- Dust cover for the rear end of an underwater port adapter, in its case or on a shelf. It need not seal.
- Datum: the adapter's end face, 114 mm across. Distances run rearward from it.
- A 99.9 mm spigot stands out 11.3 mm. Its O-ring, 101.3 mm across when free, is centred at 3.2 mm.
- Six lugs, 99 mm across and 28° wide, lie between 9.0 and 11.3 mm. In front of them the spigot is 94 mm across, from 6.5 to 9.0 mm.
- The adapter's index mark, a small ring, is cut in its side 4.5 mm in front of the end face, midway between two lugs.
- Goes on and off by a gloved hand and stays on when the case is shaken.
- At most 25 mm deep.
- 600 a year; the whole product has 10,000 dollars for tooling.

A closed dish in ABS, 17.5 mm deep, clears the spigot's end and fits a plain two-plate mould.

Three hooks enter the gaps between the adapter's lugs and turn 18° behind them, with 0.2 mm of play. Hooks are undercuts. Lifters would make the tool dearer, and windows in the floor would let dirt in. So the ribs are moulded straight and a T-slot cutter mills a 3 mm high track under their tops.

A sleeve shields the O-ring but clears it by about 0.12 mm. Only six lands of 12° press on the rubber, by some 0.36 mm. That is a fifth of the circle, enough friction to keep the cap set while a hand can still turn it; I expect about 0.9 N·m, to be tested. Two tabs reaching 123 mm across and 32 grip grooves give gloves a hold.

The part in CadQuery (millimetres):

```python
"""Cap. A track for the rear lugs leaves the tops of the ribs as hooks; it is milled, so that the floor needs no windows.

z = 0 is the cap's underside; the adapter's end face lies at z = 17.5, and rearward is -z.
"""

from math import cos, radians, sin
import cadquery as cq

front = 270
spigot_l = 11.3
waist_r = 47
rear_lugs = 6
rear_lug_angle = 28
rear_lug_t = 2.3
cap_h, cap_top_r, cap_low_r, cap_foot_r, cap_bevel, cap_seam = 17.5, 56.7, 55.8, 52.3, 3.5, 0.3
tab_r, tab_t, tab_root, tab_tip, tab_corner = 61.5, 2.2, 20, 11, 3
cap_grips, cap_grip_from, cap_grip_step, cap_grip_w, cap_grip_l = 8, 39, 4, 1.5, 12
cap_grip_top, cap_grip_depth = 15.7, 0.6
cap_mark_d, cap_mark_w, cap_mark_depth, cap_twist = 3, 0.7, 0.4, 18
cap_wall, skirt_t, sleeve_r, sleeve_t = 2.2, 1.8, 50.8, 1.5
hooks, hook_angle, hook_t, hook_overlap, stop_r, rib_angle = 3, 13, 2, 15, 48.6, 2
hook_r, track_r, track_w = 47.6, 49.8, 3
lands, land_from, land_angle, land_r = 6, 10, 12, 50.3
hook_z = cap_h - spigot_l + rear_lug_t + 0.2
rear_gap_angle = 360 / rear_lugs - rear_lug_angle
hook_at = rear_lug_angle / 2 + rear_gap_angle + hook_overlap - hook_angle / 2
stop_at = rear_lug_angle / 2 + (rear_gap_angle + cap_twist) / 2


def polar(radius, angle):
    return radius * cos(radians(angle)), radius * sin(radians(angle))


def outline(*corners):
    """A face through the corners; a third number rounds a corner, or bevels it if negative."""
    points = [corner[:2] for corner in corners]
    face = cq.Sketch().polygon(points + points[:1])
    for x, y, *size in corners:
        if size:
            corner = face.vertices(cq.NearestToPointSelector((x, y, 0)))
            face = (corner.fillet(size[0]) if size[0] > 0 else corner.chamfer(-size[0])).reset()
    return face


def revolved(*corners, angle=360):
    """A round piece from its half section."""
    return cq.Workplane("XZ").placeSketch(outline(*corners)).revolve(angle, (0, 0, 0), (0, 1, 0))


def sector(z, inner, outer, angle):
    """A part of a ring, even about the x axis."""
    return (
        cq.Workplane(origin=(0, 0, z))
        .moveTo(*polar(inner, -angle / 2))
        .lineTo(*polar(outer, -angle / 2))
        .threePointArc((outer, 0), polar(outer, angle / 2))
        .lineTo(*polar(inner, angle / 2))
        .threePointArc((inner, 0), polar(inner, -angle / 2))
        .close()
    )


def around(part, count, start, step=None, radius=0):
    """Copies of a part about the z axis, evenly spread unless a step is given."""
    return (
        cq.Workplane()
        .polarArray(radius, start, step or 360 / count, count, fill=False)
        .eachpoint(lambda loc: part.val().moved(loc))
    )


def moulded_cap():
    rim = cap_h - cap_seam
    skin = [(cap_foot_r, 0, 1), (cap_low_r, cap_bevel, 2), (cap_top_r, rim)]
    # the bar meets the adapter's mark when the cap goes on, the ring when it is closed
    mark_r = (cap_foot_r + cap_low_r) / 2
    marks = (
        cq.Workplane()
        .moveTo(*polar(mark_r, front))
        .circle(cap_mark_d / 2)
        .circle(cap_mark_d / 2 - cap_mark_w)
        .moveTo(*polar(mark_r, front + cap_twist))
        .slot2D(cap_mark_d, cap_mark_w, front + cap_twist)
        .extrude(cap_bevel + 1)
        .cut(revolved((0, 0), *skin, (0, rim)).translate((0, 0, cap_mark_depth)))
    )
    groove = (
        cq.Workplane("YZ")
        .center(0, -cap_grip_l / 2)
        .slot2D(cap_grip_l, cap_grip_w, 90)
        .extrude(2)
        .rotate((0, 0, 0), (0, 1, 0), 0.6)
        .translate((0, 0, cap_grip_top))
    )
    back = sleeve_r + sleeve_t / 2
    land = revolved((land_r - 0.12, cap_wall), (land_r, cap_h - 1.5), (back, cap_h - 0.2), (back, cap_wall), angle=land_angle)

    # a closed dish; a sleeve inside the skirt shields the O-ring
    cap = revolved((0, 0), *skin, (cap_top_r - cap_wall, rim), (cap_low_r - skirt_t, cap_bevel + 0.5, 0.7),
                   (sleeve_r + sleeve_t + 0.2, cap_wall, 0.6), (sleeve_r + sleeve_t, cap_h), (sleeve_r, cap_h, -0.5),
                   (sleeve_r - 0.15, cap_wall, 0.8), (0, cap_wall))
    tab = (
        cq.Workplane(origin=(0, 0, rim - tab_t))
        .placeSketch(outline((sleeve_r + 4, -tab_root / 2), (tab_r, -tab_tip / 2, tab_corner),
                             (tab_r, tab_tip / 2, tab_corner), (sleeve_r + 4, tab_root / 2)))
        .extrude(tab_t)
    )
    cap = cap.union(around(tab, 2, 0))
    # only these lands rub on the O-ring, so that a hand turns the cap
    cap = cap.union(around(land, lands, land_from))
    # three ribs for each of the bayonet's hooks, and stop ribs
    hook_rib = sector(cap_wall, hook_r, sleeve_r + 1, rib_angle).extrude(hook_z + hook_t - cap_wall, taper=0.5)
    for side in (-1, 0, 1):
        cap = cap.union(around(hook_rib, hooks, hook_at + side * (hook_angle - rib_angle) / 2))
    stop_rib = sector(cap_wall, stop_r, sleeve_r + 1, rib_angle).extrude(hook_z - cap_wall, taper=0.5)
    for side in (-1, 1):
        cap = cap.union(around(stop_rib, hooks, stop_at + 180 / hooks + side * (rear_gap_angle - cap_twist - rib_angle) / 2))
    # grip grooves
    # their lower ends run out in the skirt's draft
    for middle in (90, 270):
        for first in (cap_grip_from, -cap_grip_from - cap_grip_step * (cap_grips - 1)):
            cap = cap.cut(around(groove, cap_grips, middle + first, cap_grip_step, cap_top_r - cap_grip_depth))
    return cap.cut(marks)


track = sector(hook_z, waist_r, track_r, hook_angle + 2).extrude(-track_w)
result = moulded_cap().cut(around(track, hooks, hook_at))
```
